The cupboard floor of a corner cabinet has to close the cupboard right to the back, so that discs can't drop behind it. It carries 9.2 kg with at most 3 mm of sag. Quantity: 10,000 a year.

Datum: middle of the front edge, upper face; y runs back. Fixings lie 8 mm down.

- Sides at x = ±364: 6 mm dowel holes 11 deep at y = 56 and 120; 4 x 40 screws through 16 mm at y = 24 and 152.
- Front rail: dowel holes at x = 0 and ±280; bolts at x = ±170 for 15 mm cams centred at y = 34.
- Rear columns: front faces at y = 306, inner edges at x = ±185; 4 x 40 screws through 18 mm at x = ±201.
- Corner backs: at 45 degrees on |x| + y = 550.
- Large back: face at y = 324, nailed to this board at x = ±45 and ±135.

The columns' front faces stand 18 mm ahead of the large back, so a straight rear edge would leave an open slot between them. I let the board run on as a tongue 356 mm wide, to y = 324. It closes the slot and gives the large back's nails an edge to hold in.

The tongue stops 7 mm short of each column. The router leaves a 6 mm radius in the inner corners, and with 7 mm the radius stays clear of the column's edge. The two gaps that remain, 7 x 18 mm, are too small for a disc.

The rest is a 16 mm panel of edge-glued pine, 728 mm wide, grain from side to side, with its rear corners cut at 45 degrees. Under 90 N it sags about 0.8 mm as a plain beam. The cam seats are 12.5 mm deep from below, so the cupboard's surface stays closed. Dowel holes and screw pilots are bored into the edges.

CAD program (CadQuery, mm):

```python
"""Floor. The origin is in the middle of the front edge on the lower face, 16 mm below the brief's datum; z runs up."""

import cadquery as cq

WIDTH = 800
BOARD = 16  # top, sides, shelf and floor are edge-glued from staves, and drawn as one board each
STRIP_T = 18
OVERHANG = 20
COLUMN_X = 185  # inner edge of a rear column
REAR, SHELF_CLIP = 324, 120  # end of the tongue, and the cut of the 45 degree corners
FLOOR_LAP_X, FLOOR_LAP_R = COLUMN_X - 7, 6  # the floor runs on between the columns to the back
OUTER_X = WIDTH / 2 - OVERHANG
INNER_X = OUTER_X - BOARD
CAM_D = 15
CAM_DEPTH = 12.5
CAM_BOLT_L = 34
CAM_BOLT_HOLE = 8
DOWEL_D, DOWEL_L, DOWEL_FACE, DOWEL_ROOM = 6, 30, 10, 1  # DOWEL_FACE: length in the face of a board
CARCASS_SCREW = (4, 40)
PILOT, PILOT_ROOM = {3: 2, 3.5: 2.3, 4: 2.6}, 0.5
SIDE_DOWEL_Y, SIDE_SCREW_Y = (74, 138), (42, 170)
RAIL_FIXING_X, RAIL_CAM_X = (-280, 0, 280), 170
COLUMN_FIXING_X = COLUMN_X + 16


def clipped(half_width, depth, clip):
    """A plan with its front edge on y = 0 and both rear corners cut at 45 degrees, anticlockwise."""
    right = [(half_width, 0), (half_width, depth - clip), (half_width - clip, depth)]
    return right + [(-x, y) for x, y in reversed(right)]


SHELF_PLAN = clipped(INNER_X, REAR - STRIP_T, SHELF_CLIP)
FLOOR_LAP = [(FLOOR_LAP_X, REAR - STRIP_T), (FLOOR_LAP_X, REAR), (-FLOOR_LAP_X, REAR), (-FLOOR_LAP_X, REAR - STRIP_T)]
FLOOR_PLAN = SHELF_PLAN[:3] + FLOOR_LAP + SHELF_PLAN[3:]

MIDDLE = BOARD / 2
DOWEL_DEPTH = DOWEL_L - DOWEL_FACE + DOWEL_ROOM
SCREW_D, SCREW_L = CARCASS_SCREW

floor = cq.Workplane("XY").polyline(FLOOR_PLAN).close().extrude(BOARD)
floor = (
    floor.edges("|Z")
    .filter(lambda e: abs(abs(e.Center().x) - FLOOR_LAP_X) < 0.1 and abs(e.Center().y - (REAR - STRIP_T)) < 0.1)
    .fillet(FLOOR_LAP_R)
)

# front edge: dowels and cam bolts of the bottom rail
front = cq.Workplane("XZ")
floor = floor.cut(
    front.pushPoints([(x, MIDDLE) for x in RAIL_FIXING_X]).circle(DOWEL_D / 2).extrude(-DOWEL_DEPTH)
)
floor = floor.cut(
    front.pushPoints([(s * RAIL_CAM_X, MIDDLE) for s in (-1, 1)])
    .circle(CAM_BOLT_HOLE / 2)
    .extrude(-(CAM_BOLT_L - CAM_BOLT_HOLE / 2))
)

# cams, sunk in the lower face
floor = floor.cut(
    cq.Workplane("XY")
    .pushPoints([(s * RAIL_CAM_X, CAM_BOLT_L) for s in (-1, 1)])
    .circle(CAM_D / 2)
    .extrude(CAM_DEPTH)
)

# ends: dowels and screw pilots of the sides
for s in (-1, 1):
    end = cq.Workplane("YZ", origin=(s * INNER_X, 0, 0))
    floor = floor.cut(
        end.pushPoints([(y - STRIP_T, MIDDLE) for y in SIDE_DOWEL_Y])
        .circle(DOWEL_D / 2)
        .extrude(-s * DOWEL_DEPTH)
    )
    floor = floor.cut(
        end.pushPoints([(y - STRIP_T, MIDDLE) for y in SIDE_SCREW_Y])
        .circle(PILOT[SCREW_D] / 2)
        .extrude(-s * (SCREW_L - BOARD + PILOT_ROOM))
    )

# rear edge: screw pilots of the columns
floor = floor.cut(
    cq.Workplane("XZ", origin=(0, REAR - STRIP_T, 0))
    .pushPoints([(s * COLUMN_FIXING_X, MIDDLE) for s in (-1, 1)])
    .circle(PILOT[SCREW_D] / 2)
    .extrude(SCREW_L - STRIP_T + PILOT_ROOM)
)

result = floor
```
